A small flap in a floor scrubber's nose hides the charging socket, lies flush when shut and opens downward by 90° at a push of the hand, which presses it in and frees the push-push catch in its hinge. Its window in the 4 mm skin, measured up the flat, leaning face from the lower edge, is 262 mm wide at the bottom, 156 mm at the top and 148 mm high, with 22 mm corners. A bought hinge arm is bonded behind it, 40 mm wide and from 8 to 32 mm up, with its pad 2.5 mm behind the skin's outer face; the socket's front stands 17 mm behind that face, centred 70 mm up, splashes are usual, and 300 a year are wanted.

The flap carries only a push, so a thin shell will do. I mould it in ABS with 2.5 mm walls, in an aluminium tool, which is affordable at 300 a year. The hinge arm's pad sits 2.5 mm behind the face, exactly on the inside of that wall.

The outline follows the window with a gap of about 1.8 to 2.6 mm, enough for the flap to turn out past the edge. A rim runs all round and reaches 6.5 mm behind the face. It stiffens the wide, flat front. Its sides have 1.5° of draft.

The face has a recess 120 mm wide and 8 mm deep. With its wall it ends 10.5 mm behind the face, 6.5 mm short of the socket. It begins about 43 mm up, so the area below stays flat for bonding the hinge arm.

The catch limits the recess's depth. Push-push catches commonly want 2 to 3 mm of press. With a recess 13 mm deep the flap would strike the socket after 17 - 13 - 2.5 = 1.5 mm, and might not open. At 8 mm deep it can go in 17 - 8 - 2.5 = 6.5 mm, over twice what the catch wants.

CAD program (build123d, mm):

```python
"""Hatch, drawn shut in its place on the machine: x to the machine's left from its middle, y to the rear, z up from the floor.
The window's lower edge, from which the brief measures up the leaning face, is at y 41, z 813."""

import functools
import math
from build123d import *

Y = Vector(0, 1, 0)
PANEL = 4
NOSE = ((0, 14, 690), (0, -1, 0.22))
FITTING_WALL = 2.5
FITTING_R = 4
HATCH, HATCH_POCKET, HATCH_DEPTH = [(131, 813), (78, 958)], [(60, 862), (60, 946)], 8  # the pocket stays 6.5 clear of the socket, so that the flap can be pressed in


def plane_of(facet, inset=0):
    return Plane(facet[0], z_dir=facet[1]).offset(-inset)


def faceted(facets, inset=0, blends=()):
    """The convex solid behind these facets. blends: (facet, facet, radius) for the creases that are rounded."""
    with BuildPart() as body:
        Box(4000, 4000, 4000)
        for facet in facets:
            split(bisect_by=plane_of(facet, inset), keep=Keep.BOTTOM)
        for *pair, radius in blends:
            planes = [plane_of(f, inset) for f in pair]
            fillet([e for e in body.edges() if all(abs(p.to_local_coords(e @ 0.5).Z) < 0.01 for p in planes)], radius - inset)
    return body.part


def both_sides(line):
    """A symmetric outline from its left half."""
    return [*line, *((-x, z, *r) for x, z, *r in line[::-1])]


def rounded(facets, radius, inset=0, blends=()):
    with BuildPart() as body:
        add(faceted(facets, radius, blends))
        offset(amount=radius - inset, kind=Kind.ARC)
    return body.part


def blister(half, y, end, way, radius, drafts=(3, 3, 3, 3), inset=0):
    """A drafted block with this front outline at y. The facet end closes it: at the front (way -1) or at the back (way 1)."""
    corners, point, normal = both_sides(half), Vector(end[0]), Vector(end[1]) * -way
    walls = [((a[0], y, a[1]), tuple(Vector(b[1] - a[1], 0, a[0] - b[0]).normalized() + Y * (way * math.tan(math.radians(draft))))) for a, b, draft in zip(corners, corners[1:] + corners[:1], drafts)]
    ends = [(end[0], tuple(normal)), (tuple(point - Y * (60 * way)), tuple(-normal))]
    return rounded(walls + ends, FITTING_R, inset, [(a, b, radius) for a, b in zip(walls, walls[1:] + walls[:1])])


pad = functools.partial(blister, HATCH, 140, NOSE, -1, 20, (1.5, 1.5, 1.5, 1.5))
pocket = functools.partial(blister, HATCH_POCKET, 62, (tuple(plane_of(NOSE, HATCH_DEPTH).origin), NOSE[1]), 1, 16, (12, 8, 12, 30))
with BuildPart() as cup:
    add(pocket(-FITTING_WALL))
    add(faceted([NOSE], 1), mode=Mode.INTERSECT)
with BuildPart() as hatch:
    add(pad())
    add(pad(FITTING_WALL), mode=Mode.SUBTRACT)
    add(faceted([NOSE], PANEL + FITTING_WALL), mode=Mode.SUBTRACT)
    add(cup.part)
    add(pocket(), mode=Mode.SUBTRACT)

result = hatch.part
```
